- Joins the two inner arms of a scissor lift near their lower ends and keeps them parallel.
- Arms: 25 x 50 mm steel tube, 50 mm upright, with inner faces 145 mm apart. The tie fits between them.
- Datum: the pivot axis at the arms' lower ends. The tie's middle lies 125 mm along the arms from it, on their centre line.
- Pivot screws with 24 mm heads are tightened from between the arms; keep the space around the datum axis free.
- When a dog pushes the raised table sideways with 150 N, each end of the tie takes up to 34 N·m in the plane of the two arms.
- Indoor splashes.
- One per table, 3,000 a year.

The tie works as the rung of a ladder, so its depth should lie along the arms. I take the arms' own 25 x 50 mm size with a 1.5 mm wall, in S235, and lay it flat. Bending is 34 N·m over a section modulus of about 2,660 mm³, or 13 MPa. Turned upright it would be a third as stiff against racking.

Lying flat, it also leaves 12.5 mm of arm above and below, so the weld can run right round each end. Its near edge is 100 mm from the pivot axis, clear of the screw heads and the key.

The length is 145 mm, sawn square. Welding closes both ends, so a 4 mm hole in one wide face lets the hot air out; it faces down, where water won't collect. Powder coat follows with the frame.

The part in CadQuery (millimetres):

```python
"""Inner tie, drawn about its own middle, 125 mm along the arms from the pivot axis.

x runs from arm to arm, z along the arms, and -y faces down in the table.
"""

import cadquery as cq

FRAME = (25, 50, 1.5, 3)
TUBE_W, TUBE_H = FRAME[:2]
VENT_D = 4  # lets the air out of closed tubes while they are welded
FINGER_GAP = 25  # ISO 13854: from each inner arm to the outer arm beside it, and from that to the parts on the base rail
RAIL_Y = 185
OUTER_Y = RAIL_Y - TUBE_W - FINGER_GAP
INNER_Y = OUTER_Y - TUBE_W - FINGER_GAP


def tube(section, length):
    """A length of rectangular tube along x."""
    w, h, wall, r = section
    outer = cq.Workplane("XY").box(length, w, h).edges("|X").fillet(r)
    bore = (
        cq.Workplane("XY")
        .box(length, w - 2 * wall, h - 2 * wall)
        .edges("|X")
        .fillet(r - wall)
    )
    return outer.cut(bore)


section = FRAME
length = 2 * INNER_Y - TUBE_W

result = (
    tube(section, length)
    .faces("<Y")
    .workplane(origin=(0, 0, 0))
    .hole(VENT_D, 5)
)
```
